Please design the rim for a small robot car's wheel. It carries a rubber tyre and pushes onto the drive shaft by hand, with no screw. We use 12,000 a year.

Datum: the wheel's mid-plane on its axis, outward positive.
- Shaft: 5.4 mm across, two flats 3.7 mm apart, from a shoulder at -18.1 to its end at -10.1. These are the sizes at the shoulder; draft brings them down to 5.25 and 3.55 mm at the end.
- The gearbox's face is at -19. A deck edge passes at -13.5, 11.7 mm above the axis.
- Tyre: beads 48.5 mm in bore when relaxed, 22.6 mm over their outer sides. They should sit about 3 % stretched.

Loads: 22 N radially at the mid-plane, and 0.08 N m when the motor stalls. The wheel should come off with 25 to 60 N, again and again. It should look like a car wheel.

The shaft ends 10 mm inside the mid-plane, so the hub has to reach back to it. I mould the rim in ABS: at this number a tool with two slides for the tyre's bed is justified.

The bed is 50 mm across and 22.6 mm wide, between lips 52 mm across that keep the beads from walking off. Overall width is 24.8 mm, which leaves 1.1 mm to the deck.

The hub is about 8 mm thick. At the shaft's end it bends under 22 x 10.1 = 222 N mm, on a modulus of 42 mm³: about 5 MPa.

A plain press fit would depend too much on moulding scatter. The socket is therefore relieved by 0.1 mm, except for two narrow ribs on each flat that are 0.08 mm tight and spring the hub slightly oval. A lead-in starts the shaft. The relief takes in the socket's two rounds, which are 5.5 mm across behind the lead-in: at 5.4 mm, the shaft's own size, they would have no play there, and scatter could make them pinch.

Five spokes are channels with a 1.5 mm skin, and a 0.9 mm gusset behind each ties hub to barrel.

Each channel runs on through the ledge to a radius of 23 mm, which leaves about 2 mm up to the bed: if it stopped short of the ledge, at 21.4 mm, it would leave 3.6 mm of solid ABS. The gusset is 60% of the skin that it stands on: at 1.3 mm, or 87%, it could draw a sink line down the spoke's face. Its draft brings it down to 0.55 mm at its foot by the hub, which is thin, but the ABS has only some 12 mm to run there from the skin. One thick spot is left. The hub's wall beyond the shaft stays at 2.4 to 2.7 mm, because its core has to draw out through the socket, and it will set the cooling time.

The model, in CadQuery:

```python
"""Rim."""

import math
import cadquery as cq

TRACK = 105
DRAFT = 1
FINE_DRAFT = 0.55
LIP_R, LIP_T, RIM_W = 26, 1.1, 24.8
BED_R, LIP_STEP_R, BARREL_R, LEDGE_R = 25, 24.3, 23.2, 21.6
LEDGE_Z, LEDGE_T = 4.2, 1.4
SPOKES = 5
SPOKE_ROOT, SPOKE_TIP, WINDOW_FILLET = 10.5, 6.2, 3.4
SPOKE_FACE_Z, SPOKE_FALL, SPOKE_SKIN, SPOKE_WALL = 12, 2.2, 1.5, 1.15
DIMPLE_R, DIMPLE_D = 15.3, 1.4
DISH_R, DISH_FLOOR_R, DISH_FLOOR_Z = 9.4, 6.3, 6.2
DISH_KNEE, DISH_BLEND = (8.5, 8.8), 10  # the dish's wall is a bowl
CAP_R, CAP_Z = 4.2, 9.4
HUB_R, HUB_CORE, RIB_T, RIB_FOOT_Z = 4, 3.3, 0.9, -7  # the gusset is 60% of the skin, against a sink line
HUB_PRESS, HUB_RELIEF, GRIP_RIB_W, GRIP_RIB_PITCH = 0.08, 0.1, 0.5, 2.6  # four ribs spring the hub oval on the shaft's flats: 25 to 60 N on and off
GEARBOX_X = 24.1
SHAFT_D = 5.4
SHAFT_FLATS = 3.7
SHAFT_L = 36.6
FLAT_L = 8
HUB_END = GEARBOX_X + SHAFT_L / 2 - FLAT_L - TRACK / 2


def tan(degrees):
    return math.tan(math.radians(degrees))


def polar(radius, radians):
    return (radius * math.cos(radians), radius * math.sin(radians))


def profile(points, plane="XZ"):
    """A closed outline of straight lines; on the default plane the points are (radius, height). A third number rounds that corner."""
    corners = [cq.Vector(point[0], point[1], 0) for point in points]
    outline = cq.Sketch().face(cq.Wire.makePolygon(corners, close=True))
    for x, y, radius in (point for point in points if len(point) == 3):
        outline.reset().vertices(cq.selectors.NearestToPointSelector((x, y, 0))).fillet(radius)
    return cq.Workplane(plane).placeSketch(outline.reset())


def turned(points):
    """A (radius, height) outline revolved about the axle."""
    return profile(points).revolve(360, (0, 0, 0), (0, 1, 0))


def cone(bottom_r, top_r, height, z):
    return cq.Solid.makeCone(bottom_r, top_r, height, cq.Vector(0, 0, z), cq.Vector(0, 0, 1))


def per_spoke(shape, radius=0):
    """One copy of the shape for each spoke."""
    return cq.Workplane("XY").polarArray(radius, 0, 360, SPOKES).eachpoint(lambda loc: shape.moved(loc), True)


def star(inset, height):
    """The five tapering spokes in plan."""
    half_gap = math.pi / SPOKES
    root = SPOKE_ROOT - inset / math.sin(half_gap + 0.2)
    tip = SPOKE_TIP / 2 - inset
    reach, spread = math.hypot(BARREL_R + 0.6, tip), math.atan2(tip, BARREL_R + 0.6)
    points = []
    for k in range(SPOKES):
        turn = 2 * half_gap * k
        points += [polar(reach, turn - spread), polar(reach, turn + spread), (*polar(root, turn + half_gap), WINDOW_FILLET + inset)]
    return profile(points, cq.Plane.XY(origin=(0, 0, height)))


def two_flats(under, height):
    radius, y = (SHAFT_D - under) / 2, (SHAFT_FLATS - under) / 2
    x = math.sqrt(radius**2 - y**2)
    return (
        cq.Workplane("XY", origin=(0, 0, height))
        .moveTo(x, -y)
        .threePointArc((radius, 0), (x, y))
        .lineTo(-x, y)
        .threePointArc((-radius, 0), (-x, -y))
        .close()
        .val()
    )


def flatted_end(under, start, length):
    """The two-flat end of a TT shaft, or the socket for it, which tapers by its draft."""
    return cq.Solid.makeLoft([two_flats(under, start), two_flats(under + 2 * abs(length) * tan(FINE_DRAFT), start + length)], True)


def hub_socket():
    """The room for the shaft: relieved all round, but for two ribs on each flat."""
    grip_ribs = (
        cq.Workplane("XY", origin=(0, 0, HUB_END))
        .rarray(GRIP_RIB_PITCH, 1, 2, 1)
        .rect(GRIP_RIB_W, 2 * HUB_R)
        .extrude(FLAT_L + 0.4)
    )
    lead_in = cq.Solid.makeLoft([two_flats(-0.6, HUB_END), two_flats(HUB_PRESS + 0.2, HUB_END + 0.45)], True)
    return (
        cq.Workplane(obj=flatted_end(-HUB_RELIEF, HUB_END, FLAT_L + 0.4))
        .cut(grip_ribs)
        .union(cq.Workplane(obj=flatted_end(HUB_PRESS, HUB_END, FLAT_L + 0.4)))
        .union(cq.Workplane(obj=lead_in))
    )


def spoke_star():
    """The spokes round the dished centre, still solid, and the channels to cut behind them."""
    edge, rim_z, under = BARREL_R + 1, SPOKE_FACE_Z - SPOKE_FALL, DISH_FLOOR_Z - SPOKE_SKIN
    hollow = star(SPOKE_WALL, LEDGE_Z).extrude(RIM_W / 2, taper=DRAFT).intersect(
        turned([(0, LEDGE_Z), (BARREL_R - 0.2, LEDGE_Z), (BARREL_R - 0.4, rim_z - SPOKE_SKIN + 0.2), (DISH_R + 1.2, SPOKE_FACE_Z - SPOKE_SKIN - 0.2),
                (DISH_KNEE[0] + 1.1, DISH_KNEE[1] - SPOKE_SKIN, DISH_BLEND), (DISH_FLOOR_R + 1, under), (0, under)]))
    spokes = star(0, LEDGE_Z).extrude(RIM_W / 2, taper=DRAFT).intersect(
        turned([(0, LEDGE_Z), (edge, LEDGE_Z), (edge, rim_z), (DISH_R + 0.6, SPOKE_FACE_Z), (DISH_R, SPOKE_FACE_Z, 0.3), (*DISH_KNEE, DISH_BLEND),
                (DISH_FLOOR_R, DISH_FLOOR_Z), (CAP_R + 0.1, DISH_FLOOR_Z), (CAP_R, CAP_Z, 0.4), (0, CAP_Z)]))
    return spokes, hollow


def spoke_rib():
    """The gusset behind each spoke, from the hub to the barrel."""
    skin = SPOKE_FACE_Z - SPOKE_SKIN / 2
    foot = RIB_T / 2 - (skin - RIB_FOOT_Z) * tan(FINE_DRAFT)
    web = profile([(-RIB_T / 2, skin), (RIB_T / 2, skin), (foot, RIB_FOOT_Z), (-foot, RIB_FOOT_Z)], "YZ").extrude(BED_R)
    return web.intersect(
        turned([(HUB_R - 0.6, RIB_FOOT_Z), (BARREL_R + 0.6, LEDGE_Z - 2), (BARREL_R + 0.6, skin - SPOKE_FALL), (DISH_R + 0.6, skin),
                (DISH_KNEE[0] + 0.5, DISH_KNEE[1] - 0.7), (DISH_FLOOR_R + 0.4, DISH_FLOOR_Z - 0.7), (HUB_R - 0.6, DISH_FLOOR_Z - 0.7)]))


half, bed = RIM_W / 2, RIM_W / 2 - LIP_T
(spokes, channels), rib, socket_room = spoke_star(), spoke_rib(), hub_socket()

# barrel: a lip on each side holds the tyre's beads
rim = turned([(LIP_R, half, 0.45), (LIP_R, bed + 0.05), (BED_R, bed), (BED_R, -bed), (LIP_R, -bed - 0.05), (LIP_R, -half, 0.45),
              (BARREL_R + 0.3, -half, 0.8), (BARREL_R, LEDGE_Z), (LEDGE_R, LEDGE_Z), (LEDGE_R + 0.05, LEDGE_Z + LEDGE_T, 0.5),
              (BARREL_R - 0.2, LEDGE_Z + LEDGE_T, 0.5), (BARREL_R, half - 0.9, 0.8), (LIP_STEP_R - 0.2, half - 0.7), (LIP_STEP_R, half, 0.3)])
rim = rim.union(spokes)
rim = rim.cut(channels)  # through the ledge too, which leaves about 2 mm under the bed
rim = rim.union(cq.Workplane(obj=cone(HUB_R - 0.05, HUB_R + 0.2, DISH_FLOOR_Z - 0.5 - HUB_END, HUB_END)))
rim = rim.union(per_spoke(rib.val()))

# dimples in the spokes, and dummy wheel nuts round the cap
dimple_z = SPOKE_FACE_Z - SPOKE_FALL * (DIMPLE_R - DISH_R - 0.6) / (BARREL_R + 0.4 - DISH_R)
rim = rim.cut(per_spoke(cone(DIMPLE_D / 2 - 0.2, DIMPLE_D / 2 + 0.2, 1, dimple_z - 0.45), DIMPLE_R))
rim = rim.union(per_spoke(cone(0.6, 0.5, 0.9, DISH_FLOOR_Z - 0.1), (CAP_R + DISH_FLOOR_R) / 2 + 0.15))

# socket for the TT shaft, with a lead-in, and the cored hub beyond it
rim = rim.cut(socket_room)
rim = rim.cut(cq.Workplane(obj=cone(HUB_CORE / 2, HUB_CORE / 2 - 0.2, CAP_Z - SPOKE_SKIN - HUB_END - FLAT_L, HUB_END + FLAT_L)))

result = rim
```
